The hot box of a furnace is a steel sleeve 280 mm square outside, packed with ceramic fibre. Its front end needs closing, 300 times a year. Datum is the sleeve's axis and the closure's front face. The sleeve comes as two halves whose laps slide on each other until they're welded, and something has to hold them to size meanwhile; the outer 20 mm of their walls are free of laps. A fibre collar is pressed against the closure from behind, and its nose, 150 square with 30 mm corners, comes out through it. The closure also carries this end on a shelf 155 mm below the axis, about 65 N plus 50 N from loading. Two M5 screws come up through the shelf, 125 either side and 19 behind the front face. There is no reach to hold a nut.

One folded cap can close the box, gauge the sleeve and stand on the shelf. It's 1.2 mm galvanised DX51D, laser-cut and bent; the zinc spares it a coat of paint.

Flanges of 20 mm at the top and both sides fit over the sleeve without play. Pushed into the cap, the two halves slide out to exactly 280 mm in width. Their laps lie at the sides, though, and also slide up and down, and the cap has nothing right under the sleeve: by itself it would let the lower half drop 13.8 mm (155 - 1.2 - 140), down to the foot. So a loose steel bar, 230 x 25 mm and milled to 13.8 mm thick, lies on the foot between the clinch nuts, and the halves are pushed apart against it and the top flange before they're spot-welded. It gauges the front end only; at the rear the height is set to 280 mm with a calliper before the first weld. The bar is a workshop tool: it slides out to the rear after welding and serves for the next box.

Below, the face runs on past the sleeve to the shelf and turns back as a foot 28 mm deep. This leaves about 15 mm under the box. Two 6.4 mm holes in the foot take M5 clinch nuts, which hold themselves while the screws are driven from below.

The opening is 153 square with 31.5 mm corners. Its 1.5 mm all round frees the nose, while the sheet still backs the collar everywhere else.

The part in FreeCAD (millimetres):

```python
"""Inner box front. With a 13.8 mm bar on its foot it is the jig for the two halves, whose laps slide until they are welded."""

import math

import FreeCAD as App
import Part
from FreeCAD import Vector

SHEET = 1.2
BEND = 2 * SHEET
AXIS_Z = 331
SHELF_Z = 176
CHAMBER = 100
CHAMBER_R = 5
BOX = 280
BOX_LAP = 20
BOX_FOOT = 28
FOOT_SCREW = (125, 19)
MOUTH_WALL = 25
REFRACTORY_ROOM = 3
CLINCH_HOLE = 6.4
BOTH = (-1, 1)


def web(width, length, t=SHEET):
    """The flat between the bends of a pan of this outside size."""
    w, l = width - 4 * t, length - 4 * t
    return Part.makeBox(w, l, t, Vector(-w / 2, -l / 2, 0))


def flange(side, reach, length, height, t=SHEET):
    """A square bend and its leg on the side (angle about z), its outside at reach."""
    x, z = reach - 2 * t, 2 * t
    c = math.sqrt(0.5)

    def point(px, pz):
        return Vector(px, -length / 2, pz)

    profile = Part.Wire([
        Part.Arc(point(x, 0), point(x + 2 * t * c, z - 2 * t * c), point(reach, z)).toShape(),
        Part.LineSegment(point(reach, z), point(reach, height)).toShape(),
        Part.LineSegment(point(reach, height), point(reach - t, height)).toShape(),
        Part.LineSegment(point(reach - t, height), point(reach - t, z)).toShape(),
        Part.Arc(point(reach - t, z), point(x + t * c, z - t * c), point(x, t)).toShape(),
        Part.LineSegment(point(x, t), point(x, 0)).toShape(),
    ])
    leg = Part.Face(profile).extrude(Vector(0, length, 0))
    return leg.rotated(Vector(0, 0, 0), Vector(0, 0, 1), side)


def round_chamber(wall, height):
    """A square that stands off the chamber by wall."""
    size = CHAMBER + 2 * wall
    block = Part.makeBox(size, size, height, Vector(-size / 2, -size / 2, 0))
    upright = [e for e in block.Edges if abs(e.Vertexes[0].Z - e.Vertexes[1].Z) > height / 2]
    return block.makeFillet(CHAMBER_R + wall, upright)


def box_end(foot):
    """A cap over the sleeve that reaches down to the shelf; its origin lies on the chamber's axis."""
    reach, stand = BOX / 2 + SHEET, AXIS_Z - SHELF_Z
    middle = Vector(0, (reach - stand) / 2, 0)
    end = web(2 * reach, reach + stand).translated(middle)
    flanges = [
        flange(side, reach, reach + stand - 2 * BEND, BOX_LAP).translated(middle)
        for side in (0, 180)
    ]
    flanges.append(flange(90, reach, 2 * (reach - BEND), BOX_LAP))
    flanges.append(flange(270, stand, 2 * (reach - BEND), foot))
    return end.multiFuse(flanges).removeSplitter()


foot_holes = [
    Part.makeCylinder(
        CLINCH_HOLE / 2,
        2 * BEND,
        Vector(s * FOOT_SCREW[0], SHELF_Z - AXIS_Z - BEND, FOOT_SCREW[1]),
        Vector(0, 1, 0),
    )
    for s in BOTH
]

result = box_end(BOX_FOOT).cut(round_chamber(MOUTH_WALL + REFRACTORY_ROOM / 2, SHEET))
for hole in foot_holes:
    result = result.cut(hole)

Part.show(result)
```
